Design the sliding block that carries one drive wheel of a 59 kg indoor robot; 400 are needed a year. It runs up and down on two vertical guides 96 mm apart, in ball bushes 21 mm across and 57 long, whose circlip grooves are 1.3 wide and 46 apart over their outsides. Midway between them it holds a fixed 17 mm axle with two flats 14 mm apart, lying level and square to the guides' plane. The tyre's middle is 46 mm outboard of that plane. A knock lifts the tyre with 600 N, and the motor's torque peaks at 12 N m. Two springs of 15 mm outside diameter, 36 mm apart, press the block down; they are 49 mm long as fitted, under a yoke 25 mm above the block. A tyre guard bolts to the outboard face with two M4 screws 63 mm apart, 16 mm above the axle's middle.

I mill it from 6061 aluminium. The height is set by the bushes: 46 less two grooves is 43.4 mm, so a circlip at each end locks the bush with no other part. At 124 x 28 mm the block leaves 3.5 mm of wall round each bush seat.

The knock gives 600 × 46 = 27.6 N m, which the two long bushes share.

The axle lies in a slot 17 wide, open below. The slot's roof bears on the upper flat and stops the axle turning. The block ends 0.8 mm short of the lower flat, so a cap on two M5 screws squeezes the axle and not the block.

A 49 mm spring doesn't fit into 25 mm, so it stands in a pocket 24 deep and 16.5 across, which also keeps it upright. About 3 mm of metal is left between each pocket and the cap screw's hole below it. Axle seat, bush seats and cap threads are cut from below in one set-up, which keeps them true to each other.

CAD program (FreeCAD, mm):

```python
"""Carrier."""

import FreeCAD as App
import Part
from FreeCAD import Vector

PITCH = {3: 0.5, 4: 0.7, 5: 0.8, 6: 1}
BEARING_D = 17
AXLE_FLATS = 14
BUSH_OD = 21
BUSH_GROOVES = 46
BUSH_GROOVE = 1.3
CARRIER_L, CARRIER_W, CARRIER_R, CARRIER_LOW = 124, 28, 4, -6.2  # heights from the axle; the cap stands clear, and so squeezes the axle
CARRIER_HIGH = CARRIER_LOW + BUSH_GROOVES - 2 * BUSH_GROOVE
CAP_SCREW_X = 14
CAP_THREAD = 12
GUIDE_X = 48
SPRING_X, SPRING_POCKET, SPRING_POCKET_L = 18, 16.5, 24
GUARD_SCREWS = 63
GUARD_SCREW_Z = 16
GUARD_THREAD = 8
DOWN = Vector(0, 0, -1)
RIGHT = Vector(0, 1, 0)
BOTH = (-1, 1)


def pair(length, z=0.0):
    return [Vector(a * length / 2, 0, z) for a in BOTH]


GUARD_SEATS = [Vector(a * GUARD_SCREWS / 2, CARRIER_W / 2, GUARD_SCREW_Z) for a in BOTH]


def drill_depth(m, deep):
    return deep + 3.5 * PITCH[m]


def tapped_hole(spot, facing, m, deep):
    """A blind thread under the spot, and the tap drill's hole beyond it."""
    core, end = (m - PITCH[m]) / 2, drill_depth(m, deep)
    into = facing * -1
    thread = Part.makeCylinder(m / 2, deep, spot, into)
    drill = Part.makeCylinder(core, end - deep, spot + into * deep, into)
    tip = Part.makeCone(core, 0, 0.6 * core, spot + into * end, into)
    return thread.fuse(drill).fuse(tip)


carrier = Part.makeBox(CARRIER_L, CARRIER_W, CARRIER_HIGH - CARRIER_LOW, Vector(-CARRIER_L / 2, -CARRIER_W / 2, CARRIER_LOW))
corners = [e for e in carrier.Edges if e.BoundBox.ZLength > 1]
carrier = carrier.makeFillet(CARRIER_R, corners)

# seat for the axle's flat
carrier = carrier.cut(Part.makeBox(BEARING_D, CARRIER_W, AXLE_FLATS, Vector(-BEARING_D / 2, -CARRIER_W / 2, -AXLE_FLATS / 2)))

for spot in pair(2 * GUIDE_X, CARRIER_LOW):  # bush seats H7, with a lead-in at both ends
    r = BUSH_OD / 2
    height = CARRIER_HIGH - CARRIER_LOW
    low = Part.makeCone(r + 0.4, r, 0.4, spot)
    seat = Part.makeCylinder(r, height - 0.8, spot + Vector(0, 0, 0.4))
    high = Part.makeCone(r, r + 0.4, 0.4, spot + Vector(0, 0, height - 0.4))
    carrier = carrier.cut(low.fuse(seat).fuse(high))

for spot in pair(2 * SPRING_X, CARRIER_HIGH):
    carrier = carrier.cut(Part.makeCylinder(SPRING_POCKET / 2, SPRING_POCKET_L, spot, DOWN))

for spot in pair(2 * CAP_SCREW_X, CARRIER_LOW):
    carrier = carrier.cut(tapped_hole(spot, DOWN, 5, CAP_THREAD))

for spot in GUARD_SEATS:
    carrier = carrier.cut(tapped_hole(spot, RIGHT, 4, GUARD_THREAD))

result = carrier.removeSplitter()
Part.show(result)
```
